Each side wall of a laboratory sampler has a viewing opening 96 mm fore and aft by 94 mm high, and we need a clear window to close it from inside, 2,000 a year. Measured back and up from the opening's lower front corner, it is held by two M2 screws at (72, -4.25) and (15, 98.25), on bosses that stand 2 mm off the wall with a soft seal between. The wall is free for 10 mm ahead of the opening, 19 mm behind it and 17 mm above it; the window is wiped with water and carries no load but the seal's light push.

The window only has to be clear, flat and stiff enough to press a soft seal, so I cut it from 2 mm cast acrylic. A laser gives the outline and both holes in one pass, with clean edges and no tool to pay for.

The pane measures 110 by 111 mm. It laps the opening by 7 mm at front and back and by 8.5 mm at top and bottom, where the screws need the width. Each 2.6 mm hole sits in the middle of that border and leaves 2.95 mm of acrylic on either side. The holes are 0.6 mm larger than the screws, so the pane can shift a little and isn't wedged against a thread. The corners have a 2 mm radius. The sheet has no handed features, so the same piece turned over serves the other wall.

The part in FreeCAD (millimetres):

```python
"""Pane. x runs back, y up and z through the sheet from its mid-plane; the opening's lower front corner lies at x = 45, y = 205.5."""

import FreeCAD as App
import Part
from FreeCAD import Vector

PANE, PANE_T, BORDER = (38, 148, 197, 308), 2, 8.5  # side windows
PANE_R = 2

PANE_SCREWS = [(117, PANE[2] + BORDER / 2), (60, PANE[3] - BORDER / 2)]


def make_pane():
    x0, x1, y0, y1 = PANE
    pane = Part.makeBox(x1 - x0, y1 - y0, PANE_T, Vector(x0, y0, -PANE_T / 2))
    corners = [e for e in pane.Edges if abs(e.CenterOfMass.z) < 1e-6]
    pane = pane.makeFillet(PANE_R, corners)
    holes = [Part.makeCylinder(2.6 / 2, 2 * PANE_T, Vector(x, y, -PANE_T)) for x, y in PANE_SCREWS]
    return pane.cut(holes)


result = make_pane()
Part.show(result)
```
